Two saddles and two belt clamps need tying together into one carriage. The belt pulls a clamp lengthwise with up to 2,240 N, and this part passes that on to the saddles. It should also keep dirt off the block screws below it.

From the carriage's centre, at the saddles' seats: the seats run from y = ±33 to ±58, where ledges rise 13 mm to the tool plate. The saddles are 182 mm long and have M4 threads at x = ±38 and ±68, y = ±47.5. Both clamps touch the same plane from below. Their M4 threads are at x = ±27 and ±83, y = ±25, and 4 mm dowels stand 3.7 mm proud at x = ±55, y = ±25. Nothing may touch the tool plate. Yearly need: 300.

Everything meets one plane, so a flat plate does it: 182 × 115.8 × 6 mm, which leaves 0.1 mm to each ledge and 7 mm under the tool plate. It is 6061, cut round from plate and anodised. All holes are drilled from below in one set-up, because the dowel holes and the screw holes must agree. The plate is then turned over, and the countersinks are cut from above.

From the clamps, the pull enters through the dowels, not the screws. Eight M4 screws then pass it to the saddles by friction, at most 280 N each. Each dowel sits in a blind hole reamed 4 mm deep. With about 3 mm of true contact, 2,240 N on two dowels presses the aluminium at 93 MPa. The hole is drilled to 4.6 mm with a flat-bottomed drill, so 1.4 mm of skin stays closed above it and no dirt gets in. An ordinary drill's point would take 0.7 to 1.1 mm of that skin.

Sixteen countersinks for M4 heads keep the top flat. The plate covers the full length of the saddles, and so all the inner block screws.

The model, in build123d:

```python
"""Bridge plate."""

from build123d import *

CLEAR = {3: 3.4, 4: 4.5, 5: 5.5, 6: 6.6}
SUNK_HEAD = {3: (6.72, 2), 4: (8.96, 2.5)}  # ISO 10642: head, key
MOUTH = 0.3
DOWEL_DRILL = 3.8
DOWEL_SLIP = 4.02
BLOCK_X = 53
CARRIAGE_L = 182
LEDGE_Y = 58
BRIDGE_T, BRIDGE_W, BRIDGE_SCREW_Y = 6, 2 * LEDGE_Y - 0.2, 47.5
BRIDGE_XS = [s * BLOCK_X + t * 15 for s in (-1, 1) for t in (-1, 1)]
BRIDGE_HOLES = [(x, s * BRIDGE_SCREW_Y) for s in (-1, 1) for x in BRIDGE_XS]
CLAMP_X, CLAMP_HOLES = 55, [(s * 28, t * 25) for s in (-1, 1) for t in (-1, 1)]
CLAMP_SCREWS = [(s * CLAMP_X + x, y) for s in (-1, 1) for x, y in CLAMP_HOLES]
CLAMP_DOWELS, BRIDGE_DOWEL_DEPTH, BRIDGE_DRILL_DEPTH = [(0, s * 25) for s in (-1, 1)], 4, 4.6  # they carry the belt's pull
BRIDGE_DOWELS = [(s * CLAMP_X + x, y) for s in (-1, 1) for x, y in CLAMP_DOWELS]
UP = (Align.CENTER, Align.CENTER, Align.MIN)


def facing(points, normal):
    """Places on a face, with z out of the metal."""
    return [Plane(p, z_dir=normal).location for p in points]


with BuildPart() as plate:
    Box(CARRIAGE_L, BRIDGE_W, BRIDGE_T, align=UP)
    with Locations([(x, y, BRIDGE_T) for x, y in BRIDGE_HOLES + CLAMP_SCREWS]):
        CounterSinkHole(CLEAR[4] / 2, SUNK_HEAD[4][0] / 2, counter_sink_angle=90)
    with Locations(facing([(x, y, 0) for x, y in BRIDGE_DOWELS], (0, 0, -1))):
        Hole(DOWEL_DRILL / 2, BRIDGE_DRILL_DEPTH)
        CounterSinkHole(DOWEL_SLIP / 2, DOWEL_SLIP / 2 + MOUTH, BRIDGE_DOWEL_DEPTH, 90)

result = plate.part
```
